This cover closes the left side of a robot arm that travels over open culture plates, and keeps dust and fingers from its boards and cables. Measure lengths backward from the front fixing post, widths leftward from the arm's middle plane, and heights from its mid-height.

- Fixing posts: M4, at 0 and 584 mm, 10 mm below mid-height, with end faces at 83 mm.
- Inside: a beam 80 mm high from -10 to 708 mm, its left face at 58 mm. Boards 54 mm high stand on that face. A cable clip on the beam's top, at 223 mm, reaches 55 mm above mid-height and out to 47 mm in width.
- A slit 15 mm wide, centred on the middle plane, must stay open for moving parts. Below it a shroud 44 mm wide travels with them, its top 76 mm below mid-height.
- A support 20 mm thick rises from below, from 581 to 707 mm in length and from 37 to 57 mm in width.
- A glass guard stands at -39 mm, and the hood's rear pane at 745 mm. The arm also passes a post of the hood, whose front face is at 728 mm.
- The cover must come off sideways. 25 a year.

A light open shell at 25 a year suits vacuum forming, which needs one simple mould. I form it in ABS with a 2 mm wall.

The rim lies 7.5 mm from the middle plane, half the slit. The shell is 77.5 mm deep and 748 mm long. It runs from -25 to 723 mm, which leaves 14 mm to the glass and 5 mm to the hood's post. From 142 mm at the rim, its height falls along two arcs of 160 mm radius to a flat side of about 52 mm. That taper frees the long walls from the mould, and the ends lean 4 degrees. Outer edges are rounded by 12 to 16 mm, so that the sheet doesn't thin to nothing there.

At the beam's left face the inside is still about 10 mm clear above and below, which leaves room for cables. The clip has 1 mm to spare, so the wall over it must stay under 3 mm. The shroud passes 5 mm below the rim.

The lower wall has a routed notch, 134 mm long and 54 mm deep from the rim. It passes the support with 3 to 5 mm to spare, also when the cover is drawn off sideways. Two 4.5 mm holes meet the posts.

The part in build123d (millimetres):

```python
"""Left arm cover.

x runs forward from the middle of its length, 349 mm behind the front post; y runs up from mid-height;
z runs leftward from the rim, which lies 7.5 mm from the arm's middle plane.
ARM_Y, COVER_POSTS and LEFT_NOTCH take their lengths backward from a point 162 mm in front of the front post.
"""

import math
from collections import namedtuple
from functools import cache
from build123d import *

ARM_Y = 511
ARM_L = 748
ARM_W, ARM_H, ARM_SIDE, ARM_SLIT, ARM_ARC, ARM_CORNER, COVER_WALL, COVER_DRAFT = 170, 142, 66, 15, 160, 12, 2, 4
COVER_POSTS = ((162, -10), (746, -10))
UP = (0, 0, 1)
DOWN = (0, 0, -1)
FRONT = (0, -1, 0)
CUT = Mode.SUBTRACT
SIDES = (-1, 1)
CLEARANCE = {2.5: 2.9, 3: 3.4, 4: 4.5, 5: 5.5, 6: 6.6, 8: 9}
HEAD_ROOM = {2.5: 5, 3: 6.5, 4: 8, 5: 10, 6: 11, 8: 14}
DRILL_POINT = 0.3  # of the diameter, at 118 degrees
Bore = namedtuple("Bore", "at along d depth blind tap tap_depth seat seat_depth sink ream", defaults=(False, 0, 0, 0, 0, 0, False))


def cleared(at, along, m, depth, seat_depth=0):
    """A clearance hole, counterbored if a depth is given for the head."""
    return Bore(at, along, CLEARANCE[m], depth, seat=HEAD_ROOM[m] * bool(seat_depth), seat_depth=seat_depth)


def place(at, z=UP, x=None):
    return Location(Plane(origin=at, z_dir=z, x_dir=x) if x else Plane(origin=at, z_dir=z))


def drill(bores):
    """Cuts the holes from the piece that is being built."""
    cutters = []
    for b in bores:
        r = b.d / 2
        mouth = [(r, 0)]
        if b.tap:
            mouth = [(b.tap / 2, 0), (b.tap / 2, b.tap_depth), (r, b.tap_depth)]
        elif b.seat:
            mouth = [(b.seat / 2, 0), (b.seat / 2, b.seat_depth), (r, b.seat_depth)]
        if b.sink:
            mouth[:1] = [(b.sink / 2, 0), (mouth[0][0], b.sink / 2 - mouth[0][0])]
        end = [(r, b.depth)] if mouth[-1][1] < b.depth else []
        outline = [(0, 0), *(mouth if end else mouth[:-1]), *end, (0, b.depth + DRILL_POINT * b.d * b.blind)]
        section = Face(Wire.make_polygon([(radius, 0, z) for radius, z in outline]))
        cutters.append(Solid.revolve(section, 360, Axis.Z).moved(place(b.at, b.along)))
    add(cutters, mode=CUT)


def block(xs, ys, zs, mode=Mode.ADD):
    with Locations((sum(xs) / 2, sum(ys) / 2, sum(zs) / 2)):
        Box(abs(xs[1] - xs[0]), abs(ys[1] - ys[0]), abs(zs[1] - zs[0]), mode=mode)


def both(size):
    return (-size / 2, size / 2)


COVER_DEEP = (ARM_W - ARM_SLIT) / 2
LEFT_NOTCH = (ARM_Y - 872, ARM_Y - 738, 54)


@cache
def cover_form(inset=0, below=0):
    """Half of the arm, its rim on z = 0 and its length on x: two arcs that run from the slit to a flat side."""
    rim, side = Vector(ARM_H / 2, 0), Vector(ARM_SIDE / 2, COVER_DEEP)
    chord = side - rim
    centre = (rim + side) / 2 + Vector(-chord.Y, chord.X).normalized() * math.sqrt(ARM_ARC ** 2 - chord.length ** 2 / 4)
    top, lean = COVER_DEEP - inset, math.tan(math.radians(COVER_DRAFT))
    end = lambda z: ARM_L / 2 - inset - z * lean
    with BuildPart() as form:
        with BuildSketch(Plane.YZ) as section:
            with Locations((0, -below)):
                Rectangle(2 * ARM_H, top + below, align=(Align.CENTER, Align.MIN))
            for way in SIDES:
                with Locations((way * centre.X, centre.Y)):
                    Circle(ARM_ARC - inset, mode=Mode.INTERSECT)
            fillet(section.vertices().group_by(Axis.Y)[-1], ARM_CORNER + 4 - inset)
        extrude(amount=ARM_L, both=True)
        with BuildSketch(Plane.XZ):
            Polygon((-end(-20), -20), (end(-20), -20), (end(100), 100), (-end(100), 100), align=None)
        extrude(amount=ARM_H, both=True, mode=Mode.INTERSECT)
        fillet([e for face in form.faces() if abs(face.normal_at().X) > 0.9 for e in face.edges() if e.center().Z > 1 - below], ARM_CORNER - inset)
    return form.part


def cover_holes(side):
    return [cleared((side * (y - ARM_Y), z, COVER_DEEP), DOWN, 4, COVER_WALL) for y, z in COVER_POSTS]


def notch_outline(notch):
    with BuildSketch(Plane.XZ) as outline:
        with Locations(((notch[0] + notch[1]) / 2, 0)):
            RectangleRounded(notch[1] - notch[0], 2 * notch[2], 6)
    return outline.sketch


def arm_cover(side, notch):
    with BuildPart() as cover:
        add(cover_form(0, 6))
        add(cover_form(COVER_WALL, 8), mode=CUT)
        block(both(2 * ARM_L), both(2 * ARM_H), (-20, 0), CUT)
        extrude(notch_outline(notch), amount=ARM_H, dir=FRONT, mode=CUT)
        drill(cover_holes(side))
    return cover.part


@cache
def make_left_arm_cover():
    return arm_cover(-1, LEFT_NOTCH)


result = make_left_arm_cover()
```
